Seen from the front, a probe swivels on a disc of 35 mm; this part lies behind the disc and hangs it on a lifting slide. From the pivot, x right, z up, in mm: the slide's rear face, level with this part's front, spans x -38 to -26.5 and z 67 to 111, with M4 threads at x -32, z 79 and 99, and 3.05 mm dowel holes at z 71 and 107. The disc turns on a shoulder screw, 5 x 7.5, from behind, in a bush 7 outside with a 1 mm flange. A detent plunger, M5 x 12, sits at z 12.5 and presses with 27 N; a 3 mm stop pin sits at z -12.5. At the top of travel a switch at x -38.6, z 106 must sense this part; it sees aluminium at under 1 mm. The probe's lever is pushed up with 20 N at x 24. 100 a year.

Pivot, plunger, stop pin and dowels must agree in position, so all are reamed or tapped in one jig, in a flat plate milled from 6061 and anodised black.

The plate is 6 mm thick. With the bush's 1 mm flange, the 7.5 mm shoulder leaves the disc 0.5 mm of room to turn freely.

It is a strip 34 mm wide, rounded about the pivot so that it hides behind the disc, with a tab at the top left that lies on the slide. The M4 heads are sunk 4.2 mm, just below the back.

The 20 N push acts 24 + 32 = 56 mm from the screws and turns the plate with 1.1 N·m. Two pressed dowels 36 mm apart take that as 31 N each, so the screws only clamp.

The tab's left edge ends at x -38, 0.6 mm from the switch, and reaches up to z 113. The plate is thus its own home flag.

The part in CadQuery (millimetres):

```python
"""Head plate."""

import cadquery as cq

CLEARANCE = {3: 3.4, 4: 4.5, 5: 5.5}
COUNTERBORE = {3: 6, 4: 8, 5: 10}
LEAD_IN = 0.4  # at the mouth of each seat and the end of each journal
DOWEL_D = 3


def both(a, middle=0):
    return (middle - a, middle + a)


BUMPER_H = 3
BUSH_5 = (5, 7, 4, 11)
COLUMN_X = (23, 45)
COLUMN_Z = (-12, 192)
Z_SLIDE_H = 44
Z_SLIDE = (COLUMN_Z[1] - BUMPER_H - Z_SLIDE_H, COLUMN_Z[1] - BUMPER_H)
HEAD_AT = (84, 42, 78)
HEAD_PLATE_Y = (9.2, 15.2)
HEAD_PLATE_W = 34
DETENT_R, STOP_PIN_D = 12.5, 3  # detent and stop
PLUNGER_D = 5
HEAD_JOINT_X, HEAD_JOINT_Z = 52 - HEAD_AT[0], sum(Z_SLIDE) / 2 - HEAD_AT[2]
HEAD_PLATE_SCREWS = [(z, HEAD_JOINT_X) for z in both(10, HEAD_JOINT_Z)]  # (z, x)
HEAD_DOWELS = [(z, HEAD_JOINT_X) for z in both(18, HEAD_JOINT_Z)]

w, top, tab, left = HEAD_PLATE_W / 2, Z_SLIDE[1] + 2 - HEAD_AT[2], Z_SLIDE[0] - HEAD_AT[2], COLUMN_X[1] + 1 - HEAD_AT[0]
middle_y = sum(HEAD_PLATE_Y) / 2

plate = (
    cq.Workplane("XZ", origin=(0, HEAD_PLATE_Y[1], 0))
    .moveTo(-w, 0)
    .threePointArc((0, -w), (w, 0))
    .lineTo(w, top)
    .lineTo(left, top)
    .lineTo(left, tab)
    .lineTo(-w, tab)
    .close()
    .extrude(HEAD_PLATE_Y[1] - HEAD_PLATE_Y[0])
)
for x, z in ((w, top), (-w, tab)):
    plate = plate.edges("|Y").edges(cq.selectors.NearestToPointSelector((x, middle_y, z))).fillet(5)

# All holes start at the back face, where the local axes are (z, x)
back = cq.Workplane("ZX", origin=(0, HEAD_PLATE_Y[1], 0))
result = (
    plate.copyWorkplane(back)
    .pushPoints([(0, 0)])
    .cskHole(BUSH_5[1], BUSH_5[1] + 2 * LEAD_IN, 90)
    .copyWorkplane(back)
    .pushPoints([(DETENT_R, 0)])
    .hole(PLUNGER_D)
    .copyWorkplane(back)
    .pushPoints(HEAD_DOWELS)
    .hole(DOWEL_D)
    .copyWorkplane(back)
    .pushPoints([(-DETENT_R, 0)])
    .hole(STOP_PIN_D)
    .copyWorkplane(back)
    .pushPoints(HEAD_PLATE_SCREWS)
    .cboreHole(CLEARANCE[4], COUNTERBORE[4], 4.2)
)
```
